Two links move a gripper's finger, and this part joins their ends and carries the flat fingertip.

Measured from the inner link's pin, with x pointing away from the gripped part and y toward the finger's end:
- outer link's pin at (18, −6.5); both pins are 5 mm steel, fixed in forks 14.4 mm wide, and this part turns on them
- the fingertip is a plate 22 wide and 5 thick, whose back lies in the plane x = −1, from y = 8.5 to 44.5
- it has M3 threads at y = 16.5 and 30.5, and between them, at 23.5, a 3 mm dowel that stands 5.5 proud
- worn fingertips are changed with a hexagon key

The hardest grip is 220 N along x, at y = 35.5. The pins then see 530 N and 590 N. The finger works dry, but swings all day. Yearly need: 6,000.

The part is an L. A bar 12 mm wide joins the two pins, and a post behind the fingertip carries it. A width of 14 mm leaves 0.2 on each side in both forks.

Each eye takes two lined bushes, 6 mm long, pressed in from either side: 590 / (5 × 12) = 10 MPa, so it needs no grease.

The post is 7 mm thick. The grip bends it most near its root and at the lower screw hole, to about 60 MPa. 7075 has ample reserve there. The screws come from behind, with heads sunk 3.5 mm, so a key reaches them and the gripping side stays flat. The dowel's hole is 3.05 mm, which places the tip but lets it slide off.

Where post and eye meet in front, the fillet is only 2.1 mm. It ends at y = 7.5, below the fingertip's edge at 8.5. The piece is milled to its outline, reamed, drilled from behind and hard anodised.

CAD program (CadQuery, mm):

```python
"""Phalanx."""

from math import atan2, degrees, dist
import cadquery as cq

CLEAR = {2: 2.2, 2.5: 2.7, 3: 3.4, 4: 4.5, 6: 6.6, 8: 8.5}
TIGHT = 0.02  # off the diameter of holes that grip a dowel, and on that of holes that slide over one
CRANK_PIVOT = (30.6, 55)
LINK_PIVOT, LINK_END = (12.6, 61.5), (50, 104.5)
HEEL = (CRANK_PIVOT[0] + LINK_END[0] - LINK_PIVOT[0], CRANK_PIVOT[1] + LINK_END[1] - LINK_PIVOT[1])
EYE_R = 6
TONGUE_W = 14
EYE_BUSH_D = 7
EYE_SEAT = EYE_BUSH_D - TIGHT
OPENING = 85
TIP_T = 5
GRIP_PAD_T = 1.5
TIP_SCREWS, TIP_PIN = (121, 135), 128


def bar(a, b, width):
    """A sketch of a round-ended bar between two points."""
    return (
        cq.Workplane("XY")
        .pushPoints([((a[0] + b[0]) / 2, (a[1] + b[1]) / 2)])
        .slot2D(dist(a, b) + width, width, degrees(atan2(b[1] - a[1], b[0] - a[0])))
    )


def from_pivot(point, pivot=CRANK_PIVOT):
    return (point[0] - pivot[0], point[1] - pivot[1])


TIP_BACK = OPENING / 2 + GRIP_PAD_T + TIP_T - LINK_END[0]  # the fingertip's seat, from the phalanx's pivot
POST_T = 7

back, top = TIP_BACK + POST_T, 38
eyes = [(0, 0), from_pivot(HEEL, LINK_END)]

post = (
    cq.Workplane("XY")
    .polyline([(TIP_BACK, 0), (back, 0), (back, top - 3), (back - 2, top), (TIP_BACK, top)])
    .close()
    .extrude(TONGUE_W / 2, both=True)
)

# the inside corners, where the post meets the bar
inside_corners = cq.selectors.NearestToPointSelector((TIP_BACK, EYE_R, 0)) + cq.selectors.NearestToPointSelector(
    (back, EYE_R, 0)
)

piece = (
    bar(*eyes, 2 * EYE_R)
    .extrude(TONGUE_W / 2, both=True)
    .union(post)
    .edges("|Z")
    .edges(inside_corners)
    .fillet(2.1)
)

piece = (
    piece.copyWorkplane(cq.Workplane("XY", origin=(0, 0, TONGUE_W / 2)))
    .pushPoints(eyes)
    .hole(EYE_SEAT)
)

seat = cq.Workplane("YZ", origin=(back, 0, 0))
piece = (
    piece.copyWorkplane(seat)
    .pushPoints([(TIP_PIN - LINK_END[1], 0)])
    .hole(3.05, POST_T)
    .copyWorkplane(seat)
    .pushPoints([(z - LINK_END[1], 0) for z in TIP_SCREWS])
    .cboreHole(CLEAR[3], 6, 3.5, POST_T)
)

result = piece
```
